Inside a locating unit's greased, hard-anodised 25 H7 bore, this slider carries the pin, a magnet ring and the front end of the return spring through a 50 mm stroke. From its front face, which rests on a steel stop: the 12.96 mm pin ends at 5 mm, held from behind by an M5x20 screw with an 8.8 x 1.6 mm washer and 10.4 mm of thread in the pin; the split ring, 24.5 x 20 x 4 mm, is centred near 9 mm and sensed from outside; the spring, 20.5 mm outside with 2.2 mm wire and prone to buckle, seats at 13 mm; the rear stop, a shoulder open to 22.5 mm, is met at 43 mm. Side load puts 125 N on the rear end, overtravel 500 N on the rear stop, and air must pass between the closed space in front and the vented one behind; 1,500 a year.

It must slide on hard anodising and leave the magnet's field alone, which points to phosphor bronze, turned from bar. The outside, magnet groove and pin seat are cut in one chucking so that the pin runs true. The spring pocket follows in a second.

The outside is 24.96 mm, 0.04 under the bore, and 43 mm long with 0.5 mm end chamfers. The seat is 12.97 mm, only 0.01 over the pin. Behind it an 8 mm web takes the screw.

The pocket is 21.5 mm wide and 30 mm deep. It guides the spring and leaves a 1.73 mm wall, whose end meets the rear stop on 53 mm²: 9 MPa at 500 N.

The groove is 4.15 mm wide and 20 mm across its floor. The ring springs into it, and the bore keeps it there.

A 2 mm air hole slants 10 degrees inwards. That takes it between seat and groove with 0.9 mm of wall to each, and out just inside the spring. Its small size also slows a released pin.

The part in FreeCAD (millimetres):

```python
"""Sleeve."""

import FreeCAD as App
import Part
from FreeCAD import Vector

BORE_D = 25
SCREW_HOLE = 5.5
PIN_D, PIN_PLAY = 13, 0.04  # for a 13 mm locating hole
SHANK_D = PIN_D - PIN_PLAY
SEAT_DEPTH = 5
SEAT_PLAY = 0.01
SEAT_D = SHANK_D + SEAT_PLAY
SLEEVE_L, SLEEVE_PLAY, SLEEVE_CHAMFER = 43, 0.04, 0.5
SLEEVE_D = BORE_D - SLEEVE_PLAY
POCKET_Z = 13  # floor of the spring's pocket
POCKET_D, POCKET_LEAD = 21.5, 0.5  # the lead lets the coils slide past
GROOVE_D, GROOVE_W, GROOVE_Z = 20, 4.15, 7
AIR_D, AIR_X, AIR_ANGLE = 2, 9.3, 10  # passes the air from the front face to the pocket, and damps the return

groove = Part.makeCylinder(BORE_D / 2, GROOVE_W, Vector(0, 0, GROOVE_Z)).cut(
    Part.makeCylinder(GROOVE_D / 2, GROOVE_W, Vector(0, 0, GROOVE_Z))
)

air = Part.makeCylinder(AIR_D / 2, SLEEVE_L, Vector(0, 0, -SLEEVE_L / 2))
air.rotate(Vector(0, 0, 0), Vector(0, 1, 0), -AIR_ANGLE)
air.translate(Vector(AIR_X, 0, 0))

seat = Part.makeCylinder(SEAT_D / 2, SEAT_DEPTH)
screw_hole = Part.makeCylinder(SCREW_HOLE / 2, SLEEVE_L)
pocket = Part.makeCylinder(POCKET_D / 2, SLEEVE_L - POCKET_Z, Vector(0, 0, POCKET_Z))
lead = Part.makeCone(
    POCKET_D / 2,
    POCKET_D / 2 + POCKET_LEAD,
    POCKET_LEAD,
    Vector(0, 0, SLEEVE_L - POCKET_LEAD),
)

sleeve = Part.makeCylinder(SLEEVE_D / 2, SLEEVE_L)
rims = [e for e in sleeve.Edges if isinstance(e.Curve, Part.Circle)]
sleeve = sleeve.makeChamfer(SLEEVE_CHAMFER, rims)
for tool in (groove, seat, screw_hole, pocket, lead, air):
    sleeve = sleeve.cut(tool)

result = sleeve
Part.show(result)
```
